A worm gear motor must stand over a gear train on a 6 mm steel plate. Design what holds it; 1,500 a year.

Datum: the plate's top face, on the motor shaft's axis. The motor's mounting face must lie 38 mm up. The motor has a 24 mm pilot, 3 mm long, and four M5 threads on a 52 x 44 mm rectangle, the 52 along x. Its face is 68 mm square and it weighs 2.3 kg.

Its gear, 58.5 mm across with a pitch circle of 55.5 mm, hangs below it between 7 and 30 mm up, and meshes with two neighbours on the -y side, which are up to 23 mm high with their screws. That side must stay open.

The plate offers M5 threads at x ±15, y 64, and 3 mm dowels at x ±30, y 64, standing 4 mm proud. Output is 4 Nm. The gear's centre must return to the same place after removal. Dry, enclosed space.

The gears need the -y side open, so the motor stands on a shelf carried from the +y side only. That gives a Z: a foot on the plate, a riser and the shelf. I laser-cut it from 4 mm S235, fold it and plate it with zinc, which is enough in an enclosed space.

The riser's inner face is 42 mm from the shaft, almost 13 mm clear of the gear. The shelf's underside is 34 mm up, 4 mm above the gear's hub. The width is 76 mm, a little more than the motor.

Folding scatters by more than a gear centre allows. The 24 mm motor seat, a 3.02 mm hole for one dowel and a slot for the other, 3.02 mm wide and 4 mm long along x, are therefore finished after folding and plating, in one jig. Their walls lose the zinc, which a dry space allows. Pilot and dowels place the motor, and the screws in their 5.5 mm holes only clamp.

The close fit on the dowels is what brings the gear's centre back to the same place. Two 3.1 mm holes would have 0.1 mm of play, and with pins 60 mm apart and 64 mm from the shaft the centre could move 0.12 mm to either side. The 3.02 mm hole and slot leave about 0.025 mm, and the slot's length takes up any error in the pins' spacing.

At 4 Nm the tooth force is 4,000 / 27.75 = 144 N, acting 24 mm below the shelf's middle. On 76 x 4 mm that makes 17 MPa, and the weight adds 5.

CAD program (CadQuery, mm):

```python
"""Motor bracket. z = 0 is the plate's underside, 6 mm below the brief's datum."""

import cadquery as cq

PLATE = 4
CHASSIS = 6
PLATE_BEND = 5
DOWEL = 3
SHELF, MOTOR_HOLES, MOTOR_PILOT, BRACKET_Y, BRACKET_X = 44, 52, 24, 64, 15
BRACKET_DOWELS = [(s * 30, BRACKET_Y) for s in (-1, 1)]
DOWEL_HOLE, DOWEL_SLOT = DOWEL + 0.02, 4  # a close hole, and a slot as wide; finished after plating, with the motor seat


def grid(x, y):
    return [(i * x / 2, j * y / 2) for i in (-1, 1) for j in (-1, 1)]


def corner(y, z):
    """Selects the bend edge that runs along X through (y, z)."""
    return cq.selectors.NearestToPointSelector((0, y, z))


m, riser = PLATE / 2, BRACKET_Y - 20
bracket = (
    cq.Workplane("YZ")
    .polyline([
        (BRACKET_Y + 10, CHASSIS),
        (riser - m, CHASSIS),
        (riser - m, SHELF - PLATE),
        (-35, SHELF - PLATE),
        (-35, SHELF),
        (riser + m, SHELF),
        (riser + m, CHASSIS + PLATE),
        (BRACKET_Y + 10, CHASSIS + PLATE),
    ])
    .close()
    .extrude(38, both=True)
    # inside of the bends, then outside
    .edges(corner(riser - m, SHELF - PLATE) + corner(riser + m, CHASSIS + PLATE))
    .fillet(PLATE_BEND)
    .edges(corner(riser - m, CHASSIS) + corner(riser + m, SHELF))
    .fillet(PLATE_BEND + PLATE)
)
bracket = (
    bracket.faces(">Z").workplane(origin=(0, 0, 0))
    .hole(MOTOR_PILOT)
    .pushPoints(BRACKET_DOWELS[:1])
    .hole(DOWEL_HOLE)
    .pushPoints(BRACKET_DOWELS[1:])
    .slot2D(DOWEL_SLOT, DOWEL_HOLE)
    .cutBlind(-SHELF)
    .pushPoints(grid(MOTOR_HOLES, MOTOR_HOLES - 8) + [(-BRACKET_X, BRACKET_Y), (BRACKET_X, BRACKET_Y)])
    .hole(5.5)
)

result = bracket
```
